- Side plate that carries the shoulder servo of a lamp arm above a 6 mm acrylic deck. Two a year.
- Datum: the shoulder axis; x forward, z up.
- Deck edge: top at z = -72, underside at -78, x = ±91.4. Three tabs stand 6 mm out of it: 40 wide at x = 0, 26 wide at x = ±60. M3 threads in the edge at x = ±35 and ±84, z = -75.
- Servo: case 62 x 29 mm, upright, with its output on the datum, 15.5 mm below the case's top end. Flange holes 71 x 17 mm apart, 4.2 mm wide for M3 screws. It comes in from the arm's side, through the plate.
- The lead's grommet stands 4 mm out of the case's top end, 7.3 mm wide.
- The servo must float 0.6 mm each way until it is tightened.
- Torque 2.4 N m at stall, both ways. Indoors.

The servo's torque has to get from an axis 72 mm above the deck down into the deck's edge. At stall the outer screws, 168 mm apart, see only 2.4 N m / 168 mm = 14 N, so a flat 6 mm sheet is enough. It is cast acrylic, laser-cut in one go, screw holes included.

The outline is a tower 44 mm wide on a foot as long as the deck, with straight slopes between them. The window is 1.2 mm over the case, and the flange's holes are 1.2 mm over their screws, which together give the float. The window leaves 6.9 mm of sheet at each side. The tower ends 27 mm above the axis, 5.3 mm beyond the upper screw holes.

A notch in the window's top edge lets the grommet through; without it the servo couldn't enter with its lead on. Three notches, open at the bottom and 0.2 mm over the deck's tabs, set the plate's place and take the sideways load off the screws.

CAD program (CadQuery, mm):

```python
"""Far cheek, drawn flat: x is forward, y is up (the brief's z), and the shoulder axis is at x = 0, y = 211."""

import cadquery as cq

PLATE = 6.35
ACRYLIC = 6
TAB_PLAY = 0.2  # a slot over its tab
CLEAR = {2: 2.4, 2.5: 2.9, 3: 3.4, 4: 4.5, 5: 5.5}
SHOULDER_Z = 211
LARGE = dict(length=62, width=29, nose=15.5, holes=(71, 17), screw=3, play=1.2)
GROMMET = 4
INNER_X = 94.8
DECK_Z = 133
DECK_X = INNER_X - PLATE / 2 - TAB_PLAY
CHEEK_TABS, CHEEK_SCREW_X, CHEEK_SKIRT, CHEEK_TOE = ((-60, 26), (0, 40), (60, 26)), (-84, -35, 35, 84), 1.5, 138
FAR_TOWER = dict(rear=-22, front=22, top=238, rear_root=204, front_root=204)


def case_middle(servo):
    return servo["nose"] - servo["length"] / 2


def servo_window(servo, plane):
    """The window and flange holes of a servo on a plane, with a notch for the grommet of one that goes in from inside."""
    middle = cq.Workplane(plane).center(case_middle(servo), 0)
    window = (
        middle.box(servo["length"] + servo["play"], servo["width"] + servo["play"], ACRYLIC, centered=(True, True, False))
        .edges("|Z").fillet(1)
    )
    notch = (
        cq.Workplane(plane).center(servo["nose"], 0)
        .box(2 * GROMMET + 2, servo["width"] / 4 + 1, ACRYLIC, centered=(True, True, False))
        .edges("|Z").fillet(1)
    )
    holes = (
        cq.Workplane(plane).center(case_middle(servo), 0)
        .rarray(*servo["holes"], 2, 2).circle(CLEAR[servo["screw"]] / 2).extrude(ACRYLIC)
    )
    return window.union(notch).union(holes)


tower = FAR_TOWER
bottom = DECK_Z - CHEEK_SKIRT

plate = (
    cq.Workplane("XY")
    .polyline([
        (-DECK_X, bottom), (DECK_X, bottom), (DECK_X, CHEEK_TOE), (tower["front"], tower["front_root"]), (tower["front"], tower["top"]),
        (tower["rear"], tower["top"]), (tower["rear"], tower["rear_root"]), (-DECK_X, CHEEK_TOE),
    ])
    .close()
    .extrude(ACRYLIC)
    .edges("|Z and (<X or >X)").fillet(1)
    .edges("|Z and >Y").fillet(2)
    .edges(cq.selectors.BoxSelector(
        (tower["rear"] - 1, tower["rear_root"] - 1, 0), (tower["front"] + 1, tower["front_root"] + 1, ACRYLIC)
    ))
    .edges("|Z").fillet(3)
) if False else None

outline = (
    cq.Workplane("XY")
    .polyline([
        (-DECK_X, bottom), (DECK_X, bottom), (DECK_X, CHEEK_TOE), (tower["front"], tower["front_root"]), (tower["front"], tower["top"]),
        (tower["rear"], tower["top"]), (tower["rear"], tower["rear_root"]), (-DECK_X, CHEEK_TOE),
    ])
    .close()
    .extrude(ACRYLIC)
)
roots = cq.selectors.BoxSelector(
    (tower["rear"] - 1, tower["rear_root"] - 1, 1), (tower["front"] + 1, tower["front_root"] + 1, ACRYLIC - 1)
)
plate = (
    outline
    .edges("|Z and (<X or >X)").fillet(1)
    .edges("|Z and >Y").fillet(2)
    .edges(roots).fillet(3)
)

for x, width in CHEEK_TABS:
    plate = plate.cut(
        cq.Workplane("XY", origin=(x, DECK_Z, 0)).rect(width + TAB_PLAY, 2 * ACRYLIC).extrude(ACRYLIC)
    )

plate = plate.cut(
    cq.Workplane("XY")
    .pushPoints([(x, DECK_Z + ACRYLIC / 2) for x in CHEEK_SCREW_X])
    .circle(CLEAR[3] / 2)
    .extrude(ACRYLIC)
)

shoulder = cq.Plane(origin=(0, SHOULDER_Z, 0), xDir=(0, 1, 0), normal=(0, 0, 1))
result = plate.cut(servo_window(LARGE, shoulder))
```
